Inside an inspection head, a plate on each side carries the tilt shaft: 120 plates a year. Distances are from the tilt axis, or outward from the head's middle.

- Head plate: underside 29 mm up; M4 screws come down 18 mm fore and aft, 35 mm out.
- Bearing 20 x 32 x 7, from 30 to 37 mm out; up to 350 N if the head lands on something.
- Far side only: a worm gear motor inside, its shaft 36 mm from the axis at 52° below level, with a 10 mm boss and four M3 at -25 and 8 by ±9 mm from that shaft. A gear starts 41 mm out; its stop pin, on a 20.5 mm radius and at zero tilt 60° below level on the motor's side, must halt tilt at ±95°. An M5 x 0.5 switch sits at (-10, 17.5).
- Near side only: a connector clip on two M3, 18 mm apart.
- Shell floor 54 mm down.

One plate can serve both sides. The near one's motor holes are spare, and two of them are 18 mm apart, just right for the clip. That gives one drawing and one jig.

It is 10 mm 6061, from 30 to 40 mm out. This leaves 1 mm to the gear and enough edge for two M4 threads from above. The bearing sits 7 mm deep from the inner face, against a 3 mm lip. At 350 N the seat sees 350 / (32 x 7) = 1.6 MPa.

Below the bearing the outline steps sideways to carry the motor and ends 44 mm down, 10 mm above the shell's floor. The motor's screw heads are sunk 5 mm, clear of the gear.

Two pressed 4 mm pins stop the tilt. They lie 106.2° either way from the gear's pin, because the two pins' own widths use up 11.2° of the swing.

The plate is milled from both sides, then drilled and tapped in its top edge and anodised.

The model, in CadQuery:

```python
"""Tilt plate. About the tilt axis; the near one's holes for motor, switch and stops stay empty, but for two that hold the coupler clip."""

import math
import cadquery as cq

PITCH = {3: 0.5, 4: 0.7, 5: 0.8, 6: 1.0, 8: 1.25, 10: 1.5}  # ISO metric coarse
CLEAR = {3: 3.4, 4: 4.5, 5: 5.5, 6: 6.6, 8: 9.0}
LEAD_IN = 0.5  # chamfer at the mouth of a milled seat
DOWEL = 4
TIGHT = 0.02
TILT_Z = 56
TILT_RANGE = 90
TOP_PLATE_Z = 85
TILT_TEETH = 54
PINION_TEETH = 18
TILT_MOTOR_ANGLE = -52
TILT_SWITCH = (-10, 17.5)
TILT_BEARING = (20, 32, 7)
TILT_PLATE_Y = 30
TILT_PLATE_T = 10
TILT_PLATE_SCREWS = (-18, 18)
TILT_PIN_R = 20.5
TILT_PIN_ANGLE = 300
TILT_OVERRUN = 5
WORM_HOLES = [(x, y) for x in (-25, 8) for y in (-9, 9)]


def polar(r, degrees):
    return r * math.cos(math.radians(degrees)), r * math.sin(math.radians(degrees))


def plate(points, start, end, radius):
    """An outline with rounded corners, between two heights."""
    outline = cq.Sketch().polygon([*points, points[0]]).vertices().fillet(radius)
    return cq.Workplane("XY", origin=(0, 0, start)).placeSketch(outline).extrude(end - start)


def tapped(d, depth):
    """A blind thread, drilled three pitches deeper, down from the origin along -y."""
    r, floor = (d - PITCH[d]) / 2, depth + 3 * PITCH[d]
    return (
        cq.Workplane("XY")
        .polyline([(0, 0), (d / 2, 0), (d / 2, -depth), (r, -depth), (r, -floor), (0, -floor - 0.6 * r)])
        .close()
        .revolve(360, (0, 0, 0), (0, 1, 0))
    )


def seat(d, depth, through_d, through, z):
    """A bore with a lead-in, up from z, and a smaller hole on through its floor."""
    return (
        cq.Workplane("XZ", origin=(0, 0, z))
        .polyline([
            (0, 0), (d / 2 + LEAD_IN, 0), (d / 2, LEAD_IN), (d / 2, depth),
            (through_d / 2, depth), (through_d / 2, through), (0, through),
        ])
        .close()
        .revolve(360, (0, 0, 0), (0, 1, 0))
    )


TILT_MOTOR_AT = polar((TILT_TEETH + PINION_TEETH) / 2, TILT_MOTOR_ANGLE)


def tilt_stops():
    reach = TILT_RANGE + TILT_OVERRUN + 2 * math.degrees(math.asin(DOWEL / 2 / TILT_PIN_R))
    return [polar(TILT_PIN_R, TILT_PIN_ANGLE + reach * way) for way in (-1, 1)]


top, face = TOP_PLATE_Z - TILT_Z, TILT_PLATE_Y + TILT_PLATE_T
worm_screws = [(TILT_MOTOR_AT[0] + x, TILT_MOTOR_AT[1] + y) for x, y in WORM_HOLES]

cheek = (
    plate([(-26, top), (-26, -16), (-10, -44), (37, -44), (37, -10), (26, 2), (26, top)], TILT_PLATE_Y, face, 4)
    .cut(seat(TILT_BEARING[1] - TIGHT, TILT_BEARING[2], 28, TILT_PLATE_T, TILT_PLATE_Y))
    .copyWorkplane(cq.Workplane("XY", origin=(0, 0, face)))
    .pushPoints([TILT_MOTOR_AT]).hole(10.2)
    .pushPoints(worm_screws).cboreHole(CLEAR[3], 6, 5)
    .pushPoints([TILT_SWITCH]).hole(5)  # M5 x 0.5
    .pushPoints(tilt_stops()).hole(DOWEL - TIGHT)
)
for x in TILT_PLATE_SCREWS:
    cheek = cheek.cut(tapped(4, 8.5).translate((x, top, TILT_PLATE_Y + TILT_PLATE_T / 2)))

result = cheek
```
